The right flank of a hospital robot, seen from its front, needs a removable cover from z = 48 to 383 mm above the floor. With x from the centre line and y rearward from the wheel axle, cart casters swing in as far as x = 306, and the steel that its magnet holders reach lies at x = 232. Behind the cover a drive wheel's tyre turns, out to x = 230 and, at full spring travel, up to z = 210. The end skins leave it about 470 mm of length at mid-height and 390 mm at the top. A 198 mm light disc, 14 mm thick, sits at y = 0, z = 198, with M3 screws on circles of 124 and 182 mm. A scanner at x = 0, y = −265 must see out at z = 200, to 30° behind square. A service hatch takes the top rear corner above z = 340, behind a line from y = 116 there to y = 92 at the top. It is wiped down daily; 200 a year.

A shell this large with a recess and a slot suits thermoforming: one tool at modest cost, 3 mm ABS, then trimming and paint. Every feature is drawn so that the sheet can leave the tool.

The face is slightly crowned and stands at x = 249, 57 mm inside the casters' sweep. A shallow dish leads to a well at x = 237, whose flat floor is about 205 mm across. There the light disc ends at x = 251, and its six screws and lead pass through the floor. The floor's inner face, at x = 234, stands 4 mm off the tyre, and the screws' button heads about 2 mm; the lead's hole, at z = 238, lies above the tyre.

The scanner slot runs from z = 178 to 223 with 6° of draft. Its lips turn inward, a 30° ramp closes its rear, and trimming at x = 226 opens it from about y = −117 forward, clear of the field's edge. Both ends step in by about 5 mm, which stiffens the free edges. The hatch corner is trimmed with a 30 mm radius.

The model, in CadQuery:

```python
"""Right side skin."""

from math import cos, radians, sin, sqrt, tan
import cadquery as cq

SKIN_T, SKIN_GAP = 3, 1.2
SKIRT_Z, SLOT_LOW, SLOT_HIGH, HEIGHT = 48, 178, 223, 383
FACET_ANGLE, FACET_R, FACET_CROWN, FACET_WIDEST = 50, 344, 800, 180
SKIN_HALF, SIDE_X, SIDE_CROWN, SIDE_WIDEST = 247, 249, 8000, 216
DRAFT = 6
DISC_Z, DISH_D, WELL_D, DISH_X, WELL_X = 198, 300, 212, 243, 237
RAMP_Y, RAMP_ANGLE, SLOT_X = -98, 30, 226
DIFFUSER_PCD = 182
HATCH_Y, HATCH_Z, HATCH_SLANT, HATCH_R = 92, 340, 24, 30
GROOVE_W, GROOVE_X, GROOVE_DRAFT = 7, 243.5, 20  # the side skins step in at their ends, which leaves a groove along each seam
RING_PCD = 124
LIGHT_PORT_Z = DISC_Z + 40
CLEAR = {2.5: 2.9, 3: 3.4, 4: 4.5, 5: 5.5, 6: 6.6, 8: 9}


def spin(section, centre):
    """Revolves a half section, given as (radius, level) points, about an axis along X through (y, z)."""
    return (
        cq.Workplane("XZ", origin=(0, *centre))
        .polyline([(level, r) for r, level in section])
        .close()
        .revolve(360, (0, 0), (1, 0))
    )


def crowned(reach, crown, widest, z, inset=0):
    """How far a crowned face stands out at the height z."""
    return reach - crown + sqrt((crown - inset) ** 2 - (z - widest) ** 2)


def side_edge(z):
    """Half the length of a side skin at the height z."""
    facet = crowned(FACET_R, FACET_CROWN, FACET_WIDEST, z, SKIN_T)
    return (facet - SKIN_HALF * sin(radians(FACET_ANGLE))) / cos(radians(FACET_ANGLE)) - SKIN_GAP


def side_end(end):
    """Three (y, z) points on the arc at one end of the skin, from the skirt up."""
    return [(end * side_edge(z), z) for z in (SKIRT_Z, SIDE_WIDEST, HEIGHT)]


def side_outline():
    rear, front = side_end(-1), side_end(1)
    return (
        cq.Workplane("YZ", origin=(SLOT_X, 0, 0))
        .moveTo(*rear[0])
        .threePointArc(rear[1], rear[2])
        .lineTo(*front[2])
        .threePointArc(front[1], front[0])
        .close()
        .extrude(SIDE_X + 1 - SLOT_X)
    )


def hatch_outline():
    lean = HATCH_SLANT / (HEIGHT - HATCH_Z)
    front = lambda z: HATCH_Y + (HEIGHT - z) * lean
    top = HEIGHT + 2 * HATCH_R
    return (
        cq.Workplane("YZ", origin=(SLOT_X - 1, 0, 0))
        .polyline([(front(HATCH_Z), HATCH_Z), (300, HATCH_Z), (300, top), (front(top), top)])
        .close()
        .extrude(SIDE_X + 3 - SLOT_X)
        .edges("|X")
        .fillet(HATCH_R)
    )


def flank(inset):
    """The solid behind the right side skin: a crowned face with a step at each end, the dish, the well of the light disc and the scanner slot."""
    lean, ramp = tan(radians(DRAFT)), tan(radians(RAMP_ANGLE))
    low, high = SKIRT_Z - 30, HEIGHT + 30
    edge = lambda z: (crowned(SIDE_X, SIDE_CROWN, SIDE_WIDEST, z, inset), z)
    body = (
        cq.Workplane("XZ")
        .moveTo(*edge(low))
        .threePointArc(edge((low + high) / 2), edge(high))
        .lineTo(0, high)
        .lineTo(0, low)
        .close()
        .extrude(290, both=True)
    )

    for end in (-1, 1):
        arc = cq.Edge.makeThreePointArc(*[cq.Vector(y, z, 0) for y, z in side_end(end)])
        centre = arc.arcCenter()
        foot = arc.radius() - GROOVE_W - inset * tan(radians(45 - GROOVE_DRAFT / 2))
        floor = GROOVE_X - inset
        step = [
            (foot, floor),
            (foot + 150, floor),
            (foot + 150, floor + 20),
            (foot - 20 * tan(radians(GROOVE_DRAFT)), floor + 20),
        ]
        body = body.cut(spin(step, (centre.x, centre.y)))

    dish, wall = (SIDE_X - 1.5 - DISH_X) / (DISH_D - WELL_D) * 2, WELL_D / 2 + inset * 0.7
    well = [
        (0, WELL_X - inset),
        (wall - 4, WELL_X - inset),
        (wall, DISH_X - inset),
        (wall + 80, DISH_X - inset + 80 * dish),
        (0, SIDE_X + 20),
    ]
    body = body.cut(spin(well, (0, DISC_Z)))

    mouth, root = SIDE_X + 10, SLOT_X - 15
    half = lambda x: (SLOT_HIGH - SLOT_LOW) / 2 + inset + (x - SIDE_X) * lean
    slot = (SLOT_HIGH + SLOT_LOW) / 2
    toe = RAMP_Y + inset * tan(radians(RAMP_ANGLE / 2))
    ramped = (
        cq.Workplane("XY")
        .polyline([
            (mouth, toe),
            (WELL_X - inset, toe),
            (root, toe - (WELL_X - inset - root) / ramp),
            (root, -300),
            (mouth, -300),
        ])
        .close()
        .extrude(HEIGHT)
    )
    scanner_slot = (
        cq.Workplane("XZ")
        .polyline([(x, slot + s * half(x)) for x, s in ((root, -1), (mouth, -1), (mouth, 1), (root, 1))])
        .close()
        .extrude(300)
        .intersect(ramped)
    )
    return body.cut(scanner_slot)


skin = (
    flank(SKIN_T)
    .intersect(cq.Workplane("XY").box(300, 520, 370, centered=(False, True, False)).translate((0, 0, 30)))
    .solids()
    .shell(SKIN_T)  # the sheet rounds over the steps, and the lips of the slot and the well
    .intersect(side_outline().cut(hatch_outline()))
)

holes = (
    cq.Workplane("YZ", origin=(WELL_X, 0, DISC_Z))
    .polarArray(RING_PCD / 2, 90, 360, 3)
    .circle(CLEAR[3] / 2)
    .extrude(-SKIN_T)
    .polarArray(DIFFUSER_PCD / 2, 90, 360, 3)
    .circle(CLEAR[3] / 2)
    .extrude(-SKIN_T)
    .pushPoints([(0, LIGHT_PORT_Z - DISC_Z)])
    .circle(10 / 2)
    .extrude(-SKIN_T)  # lead of the light ring
)

result = skin.cut(holes)
```
